The lift of a bench instrument is built as a unit and put in from underneath. This part carries the unit and closes the opening in the base.

- Datum: lift axis, y to the rear; the part's top face lies against the base's underside, 22 mm above the bench.
- Opening: 106 x 96 mm, centred at (0, 16).
- The base has M4 threads, 10 mm deep, at (±59.5, -24) and (±59.5, 56).
- A motor bracket stands on top, held by M4 x 10 screws through its 2 mm feet at (±42, ±18). A switch bracket is held likewise at (±8, 53).
- A jammed lift pushes or pulls with 100 N on the axis.
- Drips that run down the lift must not collect under the motor.
- Yearly need: 200.

Flat aluminium 6061, cut to outline, drilled and tapped, does this job with no bends. It measures 132 x 122 mm, so it laps the opening by 13 mm all round and leaves 6.5 mm from screw centre to side edge.

The threads set the thickness. An M4 x 10 screw through a 2 mm foot has 8 mm left, so an 8 mm plate uses all of it, two diameters, and nothing sticks out below. Strength is no issue: 100 N in the middle of a 119 mm span gives about 2 MPa.

The underside stays 14 mm above the bench, which leaves room for screw heads. An 8 mm hole on the lift axis lets drips fall through to the bench.

CAD program (CadQuery, mm):

```python
"""Lift plate. Carries the whole lift and closes the base's hatch from below; drips that run down the lift drain through it"""

import cadquery as cq

CLEAR = {2: 2.4, 3: 3.4, 4: 4.5, 8: 9, 10: 10.5}
HATCH = (106, 96)
HATCH_Y = 16
HATCH_LAP = 13
LIFT_PLATE_T = 8
DRAIN_D = 8
HATCH_SCREWS = [(s * (HATCH[0] + HATCH_LAP) / 2, HATCH_Y + y) for s in (-1, 1) for y in (-40, 40)]
BRACKET_SCREWS = [(x, y) for x in (-42, 42) for y in (-18, 18)]
SWITCH_Y = 40
SWITCH_FEET = [(x, SWITCH_Y + 13) for x in (-8, 8)]

plate = (
    cq.Workplane("XY", origin=(0, HATCH_Y, -LIFT_PLATE_T))
    .box(*(size + 2 * HATCH_LAP for size in HATCH), LIFT_PLATE_T, centered=(True, True, False))
    .edges("|Z")
    .fillet(6)
    .faces(">Z")
    .workplane(origin=(0, 0, 0))
    .pushPoints(HATCH_SCREWS)
    .hole(CLEAR[4])
    .faces(">Z")
    .workplane(origin=(0, 0, 0))
    .pushPoints(BRACKET_SCREWS + SWITCH_FEET)
    .hole(4)
    .faces(">Z")
    .workplane(origin=(0, 0, 0))
    .hole(DRAIN_D)
)

result = plate
```
